Behind each ring handle on a painted pine drawer front sits this ornamental plate, which protects the paint and spreads the handle's pressure on the soft wood. The handle's 8 mm shank passes through its centre, and a collar 12 mm in diameter is clamped against it with about 300 N; the ring hangs with its back about 7 mm off the wood and must swing freely. It should suit a traditional country chest in a bedroom, be safe to fingers reaching behind the ring, and be made without press tools, 120 a year.

Without a plate, the collar would press on a ring of wood between 8.5 and 12 mm in diameter: 300 N on 56 mm² is 5.3 MPa, enough to dent pine. A plate 1.5 mm thick spreads this to a circle of at least 15 mm, which brings it down to about 2.5 MPa.

Brass C260 suits the style, and a dark lacquer gives it an aged look. The laser cuts any outline without a tool, so the plate can be a cross of four trefoil leaves, 60 mm across, round a 30 mm centre. Each leaf has two 2.5 mm piercings with at least 3 mm of metal round them, so nothing is flimsy.

The plate is flat and leaves more than 5 mm behind the ring. Tumbling takes the sharpness off the edges. The centre hole is 8.5 mm, for easy fitting over the shank.

The part in OpenSCAD (millimetres):

```openscad
// Backplate. A cross of four pierced trefoil leaves.

$fn = 96;

// the backplate's leaves are flat
PLATE_T = 1.5;
ROSE_R = 15;
LEAF_AT = 21;
LOBE_R = 4.5;
LOBE_HOLE = 2.5;
SPIGOT_HOLE = 8.5;

lobe_y = LOBE_R - 0.5;

module leaf() {
    translate([LEAF_AT, 0])
        difference() {
            union() {
                hull()
                    for (x = [-LOBE_R, LOBE_R])
                        translate([x, 0]) circle(r = LOBE_R);
                for (y = [-lobe_y, lobe_y])
                    translate([0, y]) circle(r = LOBE_R);
            }
            for (y = [-lobe_y, lobe_y])
                translate([0, y]) circle(d = LOBE_HOLE);
        }
}

module plate() {
    linear_extrude(height = PLATE_T)
        difference() {
            union() {
                circle(r = ROSE_R);
                for (i = [0:3])
                    rotate(90 * i) leaf();
            }
            circle(d = SPIGOT_HOLE);
        }
}

plate();
```
